We need the base that ties a sprung drive wheel's suspension to the frame of a 200 kg warehouse carrier. There is one on each side, 600 a year.

Measure x rearward from the wheel's axle and y outward from the suspension's centre line. The base stands on a 3 mm steel floor that is flat from x = -225 to 85. A 4 mm upright steel rail has its inner face at y = 31.

On top sits a pivot block, held by four M6 screws at x = -194 and -110, y = ±22.5, and placed by two 6 mm dowels at x = -192 and -112, y = 0. Three M8 studs stand on the centre line at x = -90, -58 and 60. The first two are pulled upward with up to 510 N each. The floor has a 9 mm hole under every screw, dowel and stud.

The block passes on about 500 N downward, 400 N fore and aft, and a rolling moment of 56 N m. The left and right pivots must be in line.

A 3 mm floor is too thin to thread for these screws, so I add an 8 mm S235 plate, laser-cut and welded to the floor. It gives the M6 screws 8 mm of thread and the M8 studs one diameter.

The plate is 286 x 60 mm and reaches from the rail to just past the inner row of screws. Two 20 mm tabs on its long edge enter slots in the rail and are welded there. The rolling moment then goes straight into the upright rail instead of bending the floor.

Welding would pull holes out of place, and a reamer or tap would only follow them there. The laser therefore leaves out all nine holes, which the program draws at their finished size. They are drilled, then reamed or tapped, after welding, in one jig that spans both plates, which puts the two pivots in line. This is done from below, through the floor's 9 mm holes, because the rail stands 8.5 mm from the middle of the outer screws and leaves no room for a drill chuck above. The piece is flat and has no holes yet when it is welded in, so the same piece turned over serves the other side.

CAD program (CadQuery, mm):

```python
"""Module plate. Welded to floor and rail, so the pivot's load goes straight into the rail. The same piece serves left and right, turned over."""

import cadquery as cq

SIDES = (-1, 1)
RAIL_Y = 210
RAIL_T = 4
TAB_L = 20
CARRIER_Y = 175
CARRIER_W = 58
PIVOT_X = -152
SPRINGS_X = (-90, -58)
BLOCK_SCREWS = [(u * 42, v * 22.5) for u in SIDES for v in SIDES]
BLOCK_DOWELS = [(-40, 0), (40, 0)]
DOWEL_D = 6
MODULE_T, MODULE_FROM, MODULE_TO, MODULE_TABS = 8, -210, 76, (-170, 40)
BUFFER_X = 60
MODULE_TAPS = [((PIVOT_X + u, v), 6) for u, v in BLOCK_SCREWS] + [((x, 0), 8) for x in (*SPRINGS_X, BUFFER_X)]
MODULE_DOWELS = [(PIVOT_X + u, v) for u, v in BLOCK_DOWELS]

edge = RAIL_Y - RAIL_T - CARRIER_Y
plate = (
    cq.Workplane("XY", origin=(MODULE_FROM, -CARRIER_W / 2, 0))
    .box(MODULE_TO - MODULE_FROM, edge + CARRIER_W / 2, MODULE_T, centered=(False, False, True))
    .edges("|Z")
    .fillet(6)
)
tabs = cq.Workplane("XY").pushPoints([(x, edge) for x in MODULE_TABS]).box(TAB_L, 2 * RAIL_T, MODULE_T)
plate = plate.union(tabs)
for hole, d in MODULE_TAPS + [(hole, DOWEL_D) for hole in MODULE_DOWELS]:
    plate = plate.cut(cq.Workplane("XY").center(*hole).circle(d / 2).extrude(MODULE_T / 2, both=True))

result = plate
```
